Driven 55 mm up and down by a lead screw, this part of a heat sealer's press passes 200 N from the screw's nut to four springs that carry the hot head, and lets the head tilt to suit the plate. From the screw's axis, it takes a flanged nut with a 10.2 mm spigot and four M3 screws on an 8 mm radius, two collar bushes of 16 mm outside diameter at x = ±50 mm for the guide rods, and four shoulder screws, 8 mm in diameter and 80 mm long under the head, at x = ±28, y = ±13 mm, round which springs of 3.96 N/mm and 78 mm free length must stand at 70 mm. An optical sensor sits at the rear on a face at y = 26 mm, with M3 screws at x = 30.5 and 49.5 mm; the frame's sides stand at x = ±79.5 mm, and 1,500 a year are needed for dry indoor use.

Everything here meets one flat plate, so the part is laser-cut from 10 mm aluminium and then drilled. The two bush bores are cut undersize and reamed to 16 H7, as the bushes are pressed in and neither a laser nor a drill is accurate enough for that fit. The thickness sets the spring preload: 80 − 10 = 70 mm. A plate 1 mm thinner would lose 4 × 3.96 = 16 N.

Strength is ample. Two springs on each side give 100 N × 28 mm = 2,800 N mm at the middle, where the holes leave 35.6 mm of width: 2,800 / (35.6 × 10² / 6) = 4.7 MPa.

The nut's flange lies on top, so the sealing force presses it onto the plate and does not pull on its screws. The shoulder screws pass through 8.3 mm holes; 0.3 mm of play over 10 mm lets the head tilt by about 1.7°. These holes are bare aluminium, so their wear by the steel that slides in them is to be tested.

The outline is 126 × 52 mm, which leaves 5 mm outside each 16 mm bush bore. The sensor's threads are 5.5 mm deep and end about 3 mm short of the nearest shoulder hole.

CAD program (CadQuery, mm):

```python
"""Crosshead."""

import cadquery as cq

FORK_PITCH = 19
SPRINGS = [(x, y) for x in (28, -28) for y in (13, -13)]
SHOULDER_HOLE = 8.3
CROSSHEAD = (126, 52, 10)
ROD_X = 50
BUSH_D = 16
NUT_SCREWS = [(8, 0), (0, 8), (-8, 0), (0, -8)]
FORK_X = 40
FORK_HOLE_DEPTH = 5.5
FORK_HOLES = [FORK_X + s * FORK_PITCH / 2 for s in (1, -1)]


width, depth, t = CROSSHEAD
head = (
    cq.Workplane("XY")
    .rect(width, depth)
    .extrude(-t)
    .edges("|Z")
    .fillet(5)
    .pushPoints([(s * ROD_X, 0) for s in (1, -1)])
    .hole(BUSH_D)
    .pushPoints([(0, 0)])
    .hole(10.4)
    .pushPoints(NUT_SCREWS)
    .hole(3)
    .pushPoints(SPRINGS)
    .hole(SHOULDER_HOLE)
)
fork_holes = (
    cq.Workplane("XZ", origin=(0, depth / 2, -t / 2))
    .pushPoints([(x, 0) for x in FORK_HOLES])
    .circle(3 / 2)
    .extrude(FORK_HOLE_DEPTH)
)

result = head.cut(fork_holes)
```
